Two foot screws on a saw stand stick up through its frame, and each is locked by hand with this part.

- The screws are M8. They stand 9.4 to 19.9 mm above the steel face that the part tightens against, depending on the setting of the foot.
- That face is the top of a nut, 14 mm across flats, or a 16 mm washer.
- Tighten and free it with cold or gloved fingers, without tools, many times over.
- It must stay tight under the vibration of a saw, and cover the screw's end so that nobody is scratched.
- Outdoor use, with sawdust and oil about. The yearly need is 30,000.

Plastic alone would creep under the jam and lose it, so the thread and the contact face are steel. I mould PA6 round a standard long M8 nut, 13 mm across flats and 24 mm long, which swallows the longest screw end with 4 mm to spare. At the shortest setting 9.4 mm of thread is still engaged.

The nut stands 1 mm proud underneath, so steel jams on steel. A 19 mm collar surrounds it there, and 2.5 mm of nylon closes the top over the screw.

The grip is 25 mm across and the knob 26.5 mm high, with six flutes cut 2.5 mm deep for wet or gloved fingers. The flutes lie over the nut's flats, which keeps at least 3 mm of nylon between flute and steel. The top edge is rounded by 3 mm. The sides and flutes have 1 degree of draft, and the hexagon keeps the nut from turning in the nylon.

The model, in CadQuery:

```python
"""Knob. Moulded over a long M8 nut, which stands proud underneath so that steel jams on steel."""

from math import radians, sqrt, tan
import cadquery as cq

DRAFT = 1
LONG_NUT = 24
KNOB_D, KNOB_H, KNOB_COLLAR, FLUTES, FLUTE_R, NUT_PROUD = 25, 26.5, (19, 4), 6, 3.5, 1


def turned(corners):
    return cq.Workplane("XZ").polyline(corners).close().revolve(360, (0, 0, 0), (0, 1, 0))


def lean(depth, draft=DRAFT):
    """What a moulded wall leans over this depth."""
    return depth * tan(radians(draft))


def hexagon_blank(flats, height):
    r, corner, edge = flats / 2 - 0.05, flats / sqrt(3) + 0.05, flats / 16
    return [(0, 0), (r, 0), (corner, edge), (corner, height - edge), (r, height), (0, height)]


def hexagon(flats, height):
    prism = cq.Workplane("XY").polygon(6, 2 * flats / sqrt(3)).extrude(height)
    return turned(hexagon_blank(flats, height)).intersect(prism)


collar_d, collar_h = KNOB_COLLAR
body = turned([(0, NUT_PROUD), (collar_d / 2 - 0.5, NUT_PROUD), (collar_d / 2, collar_h), (KNOB_D / 2, collar_h),
               (KNOB_D / 2 - lean(KNOB_H), KNOB_H), (0, KNOB_H)])
body = body.faces(">Z").edges().fillet(3)

flute = cq.Solid.makeCone(FLUTE_R, FLUTE_R + lean(KNOB_H), KNOB_H)
flutes = (
    cq.Workplane("XY")
    .polarArray(KNOB_D / 2 + 1, 30, 360, FLUTES)
    .eachpoint(lambda loc: flute.moved(loc))
)

result = body.cut(flutes).cut(hexagon(13, LONG_NUT))
```
